Motor wires, a bundle of about 6 mm, pass through the hollow shaft of a robot's wrist reducer, whose 19 mm bore turns round them at up to 5,700 rpm and must never touch them. A fixed guide is wanted, 1,200 a year, held only in a 17 mm hole in an aluminium web that is 6 mm thick; measured from the web's outer face, the turning parts with their screw heads end at 78.5 mm, and a cover follows at 97 mm.

The wires need a still wall between them and the fast shaft, and only one end can be held. A thin tube does it, turned and drilled from 6061-T6 bar. It is the same metal as the web to all intents, so the press fit keeps its grip when the wrist warms up.

The outside is 17.04 mm, 0.04 mm over the hole. It runs on at that size through the reducer, which leaves 0.98 mm to the turning bore on every side. The 14 mm bore gives the bundle room to twist, with a wall of 1.5 mm.

At 81 mm the tube ends 2.5 mm past the last turning screw head and 16 mm short of the cover, so the wires can bend away. Both mouths are chamfered to spare the insulation, and the pressed end has a lead-in.

The part in CadQuery (millimetres):

```python
"""J5 liner."""

import cadquery as cq

J5_BORE = 19
PRESS = 0.04


def liner(outer, inner, length, press=PRESS):
    """A cable tube with a lead-in at the end that is pressed home on z = 0."""
    outside = [(outer + press, -length), (outer + press, -1), (outer - 0.6, 0)]
    inside = [(inner + 2, -length), (inner, 1 - length), (inner, -0.5), (inner + 1, 0)]
    return (
        cq.Workplane("XZ")
        .polyline([(d / 2, z) for d, z in outside + inside[::-1]])
        .close()
        .revolve(360, (0, 0), (0, 1))
    )


result = liner(J5_BORE - 2, 14, 81)
```
